A small cover closes the latch housing on a robot vacuum's dust bin and also gives the bin's lid something to catch on. Datum: robot's centre and floor; x across, y back, z up, all in mm.

The housing's top is at z 67, with pilots for 2.2 mm screws at (±21, 141). Behind y 150 the recess for you is x ±25.3, and the robot's skin has radius 157.5. Stay under z 70.

The latch's body ends at z 66.8, and a spring pushes it up with 2.7 N. Its upright, x ±11 and y 137 to 143, passes up through your part, slides 3.5 and leans forward on it with 9 N.

The lid's two barbs, x ±8.5 to ±13.5, have their tops at z 66.9 and reach back to y 126.1. Hold them against 10 N in all. Between them a fingertip must get behind the lid's lip, which ends at y 125.8.

Yearly need: 100,000.

The whole cover is a flat ABS plate from z 67 to 69.5, which needs a mould with no slides. Its rear edge follows the robot's skin. Two screws hold it, their heads in 4.8 mm pockets 1.3 mm deep. A pan head up to 1.6 mm high stands 0.3 mm proud of the plate, at z 69.8, still under 70.

The lid catches under two prongs that reach forward to y 125.4, so each barb has 0.7 mm of hold. At 5 N each, 4.8 mm from the plate's edge, a prong 5.5 mm wide sees about 4 MPa.

Between the prongs I cut a notch 18 mm wide and back to y 135.3. That gives a fingertip 9.5 mm behind the lip.

The latch's upright slides in a slot with 0.15 mm of play in front and 0.3 mm elsewhere. The plate's underside is the latch's upper stop. Notch and slot leave a bar only 1.55 mm wide, the weakest place: 9 N spread over its 18 mm gives about 20 MPa, half of what ABS bears. Going deeper with the notch would cost that margin.

CAD program (build123d, mm):

```python
"""Latch cover."""

import math
from build123d import *

SIDES = (1, -1)
DRAFT = 0.6
CLEAR = {2.9: 3.2, 2.2: 2.5}
FOOT_R, FOOT_Z = 160, 21
SHOULDER_R, SHOULDER_Z = 157.3, 73.2
LID_HALF = ((61.8, 32), (61.8, 43), (73, 51), (63, 126))
LATCH_Y = (135.5, 139.5, 143, 157)
LATCH_SCREW, LATCH_COVER_Z = (21, 141), (67, 69.5)
ADD, CUT, KEEP, ASIDE = Mode.ADD, Mode.SUBTRACT, Mode.INTERSECT, Mode.PRIVATE


def sin(angle):
    return math.sin(math.radians(angle))


def cos(angle):
    return math.cos(math.radians(angle))


def tan(angle):
    return math.tan(math.radians(angle))


def skin_r(z):
    """Radius of the leaning outer wall at a height."""
    return FOOT_R - (FOOT_R - SHOULDER_R) * (z - FOOT_Z) / (SHOULDER_Z - FOOT_Z)


def rect(xs, ys):
    return [(xs[0], ys[0]), (xs[1], ys[0]), (xs[1], ys[1]), (xs[0], ys[1])]


def on_side(side, points):
    return [(side * p[0], *p[1:]) for p in points]


def both(*points):
    return on_side(1, points) + on_side(-1, points)


def pairs(*shapes):
    return [on_side(side, shape) for shape in shapes for side in SIDES]


def outline(shape, r=0, grow=0):
    """A face from corners (x, y), rounded by r, or drawn taut round circles (x, y, radius); grow moves its edge outward."""
    if sum(a[0] * b[1] - a[1] * b[0] for a, b in zip(shape, [*shape[1:], shape[0]])) < -1e-9:
        shape = shape[::-1]
    spots, count = [Vector(*p[:2]) for p in shape], len(shape)
    right = lambda way: Vector(way.Y, -way.X)
    radii = [p[2] for p in shape] if len(shape[0]) == 3 else None
    if radii is None:
        ways = [(spots[(k + 1) % count] - spots[k]).normalized() for k in range(count)]
        mitres = [(right(ways[k - 1]) + right(ways[k])) / (1 + ways[k - 1].dot(ways[k])) for k in range(count)]
        if not r:
            return Face(Wire.make_polygon([p + m * grow for p, m in zip(spots, mitres)]))
        radii = [math.copysign(r, ways[k - 1].cross(ways[k]).Z) for k in range(count)]
        spots = [p - m * q for p, m, q in zip(spots, mitres, radii)]
    normals = []
    for k in range(count):
        span = spots[(k + 1) % count] - spots[k]
        lean = (radii[k] - radii[(k + 1) % count]) / span.length
        normals.append(span.normalized() * lean + right(span.normalized()) * math.sqrt(1 - lean * lean))
    edges = []
    for k in range(count):
        after, reach = (k + 1) % count, radii[k] + grow
        start, end = spots[k] + normals[k - 1] * reach, spots[k] + normals[k] * reach
        edges.append(Edge.make_tangent_arc(start, -right(normals[k - 1]), end))
        edges.append(Edge.make_line(end, spots[after] + normals[k] * (radii[after] + grow)))
    return Face(Wire(edges))


def prisms(shapes, z0, z1, r=0, grow=0, draft=DRAFT, mode=ADD, on=Plane.XY):
    """Outlines at z0, drawn in by the draft on their way to z1."""
    high = abs(z1 - z0)
    if draft < 0:
        z0, z1, grow, draft = z1, z0, grow - high * tan(draft), -draft
    way = math.copysign(1, z1 - z0)
    seat = Plane(on.offset(z0).origin, on.x_dir, on.z_dir * way)
    sketches = [outline([(x, way * y, *more) for x, y, *more in shape], r, grow) for shape in shapes]
    solids = [seat * extrude(sketch, high, dir=(0, 0, 1), taper=draft, mode=ASIDE).solid() for sketch in sketches]
    return solids if mode == ASIDE else add(solids, mode=mode)


def prism(shape, *sizes, **more):
    return prisms([shape], *sizes, **more)


def posts(spots, d, z0, z1, draft=DRAFT, mode=ADD, on=Plane.XY):
    """Round posts or holes, d across at z0, drawn in by the draft on their way to z1."""
    high, end = abs(z1 - z0), d / 2 - abs(z1 - z0) * tan(draft)
    seats = [Plane(on.from_local_coords((*p[:2], z0)), on.x_dir, on.z_dir * math.copysign(1, z1 - z0)) for p in spots]
    solids = [Solid.make_cone(d / 2, end, high, seat) if draft else Solid.make_cylinder(d / 2, high, seat) for seat in seats]
    return solids if mode == ASIDE else add(solids, mode=mode)


def holes(spots, d, z0, z1, draft=0, on=Plane.XY):
    posts(spots, d, z0, z1, draft, CUT, on)


def turned(profile, at=(0, 0), sweep=(0, 360), mode=ADD):
    """A profile of (radius, z) turned about an upright axis; the sweep is counted from the nose."""
    seat = Plane((*at, 0), (sin(sweep[0] + 180 * (sweep[1] == 360)), -cos(sweep[0] + 180 * (sweep[1] == 360)), 0))
    section = Face(Wire.make_polygon([seat.from_local_coords((r, 0, z)) for r, z in profile]))
    return revolve(section, Axis((*at, 0), (0, 0, 1)), sweep[1] - sweep[0], mode=mode)


def skin(z0, z1, inset=0, at=(0, 0), mode=ADD):
    """All that lies within the outer wall, or an inset from it."""
    return turned([(0, z0), (skin_r(z0) - inset, z0), (skin_r(z1) - inset, z1), (0, z1)], at, mode=mode)


CATCH_X = (8.5, 13.5)
CATCH_Y = 125.4

low, high = LATCH_COVER_Z
with BuildPart() as cover:
    prism(rect((-25, 25), (LID_HALF[-1][1] + 4.2, 165)), low, high, r=2, draft=0)
    skin(low, high, mode=KEEP)
    prisms(pairs(rect((CATCH_X[0] + 0.5, CATCH_X[1] + 1), (CATCH_Y, LATCH_Y[0]))), low, high, r=0.5, draft=0)
    prism(rect((-CATCH_X[0] - 0.5, CATCH_X[0] + 0.5), (CATCH_Y - 3, LATCH_Y[0] - 0.2)), low, high, r=2, draft=0, mode=CUT)  # room for a fingertip
    prism(rect((-11.3, 11.3), (LATCH_Y[1] - 2.65, LATCH_Y[2] + 0.3)), low, high, draft=0, mode=CUT)
    holes(both(LATCH_SCREW), 4.8, low + 1.2, high)
    holes(both(LATCH_SCREW), CLEAR[2.2], low, high)

result = cover.part
```
